Heating current enters a water-jacketed pressure vessel through three insulated feedthroughs. Each needs a gas-tight passage through both walls, 60 a year in all.

Datum: the outer sealing face, measured inward along the passage.
- The axis is level, 90 mm below the vessel's axis; the face is 420 mm from the vessel's upright middle plane.
- Vessel wall: 335 mm inner radius, 8 mm thick. Jacket: 363 mm inner radius, 4 mm thick. Both are 304 with 70 mm holes, and water runs between them.
- A PTFE collar seats on the face: flange 120 mm, plug 49.8 mm across and 40 mm deep. It must stay cool.
- A ceramic sleeve, 46 mm across, continues inward from the plug.
- Four M8 screws on a 96 mm circle, astride the centre lines, reach 13 mm past the face.
- O-ring 62 x 4 mm on the upright face.
- 10 bar inside, or high vacuum.

Any extra weld between the sealing face and the vessel could leak, so the nozzle is one piece, turned from 304 bar. At 60 a year the chips cost less than a welded flange that must be faced again.

The neck is 70 mm across to fill the holes. Bored to 50 mm, it clears the collar and keeps a 10 mm wall, which the jacket water cools from outside. It is 115 mm long. The curved vessel wall ends between 90 and 109 mm inward, so at least 5 mm stands inside for the weld.

The flange is 120 x 20 mm with four M8 threads. At 10 bar over the 73 mm groove edge the screws share 4.2 kN, about 1 kN each. The groove is 3.1 mm deep and squeezes the 4 mm cord by 22 %. Its inner wall measures 62.4 mm, so the ring is stretched over it and does not fall out of an upright face.

The part in OpenSCAD (millimetres):

```openscad
// Power nozzle.

$fn = 96;

NOZZLE_LENGTH = 115;
NOZZLE_D = 70;
NOZZLE_BORE = 50;
FEED_FLANGE_D = 120;
NOZZLE_FLANGE = 20;
FEED_CIRCLE = 96;
FEED_GROOVE = [5.4, 3.1];
FEED_GROOVE_BORE = 62.4;  // as for vacuum, the ring is stretched over the groove's inner wall, and so stays in the upright face
bolt = 8;
eps = 0.01;

// A rod from z = 0 down.
module rod(d, length) {
    translate([0, 0, -length])
        cylinder(d = d, h = length);
}

// A cutter from z = 0 down, open at both ends.
module hole(d, depth) {
    translate([0, 0, -depth - eps])
        cylinder(d = d, h = depth + 2 * eps);
}

// Holes that straddle the centre lines.
module bolt_circle(d, count) {
    for (k = [0 : count - 1])
        rotate([0, 0, (k + 0.5) * 360 / count])
            translate([d / 2, 0, 0])
                children();
}

module feed_groove() {
    translate([0, 0, -FEED_GROOVE[1]])
        linear_extrude(FEED_GROOVE[1] + eps)
            difference() {
                circle(d = FEED_GROOVE_BORE + 2 * FEED_GROOVE[0]);
                circle(d = FEED_GROOVE_BORE);
            }
}

difference() {
    union() {
        rod(NOZZLE_D, NOZZLE_LENGTH);
        rod(FEED_FLANGE_D, NOZZLE_FLANGE);
    }
    hole(NOZZLE_BORE, NOZZLE_LENGTH);
    feed_groove();
    bolt_circle(FEED_CIRCLE, 4)
        hole(bolt, NOZZLE_FLANGE);
}
```
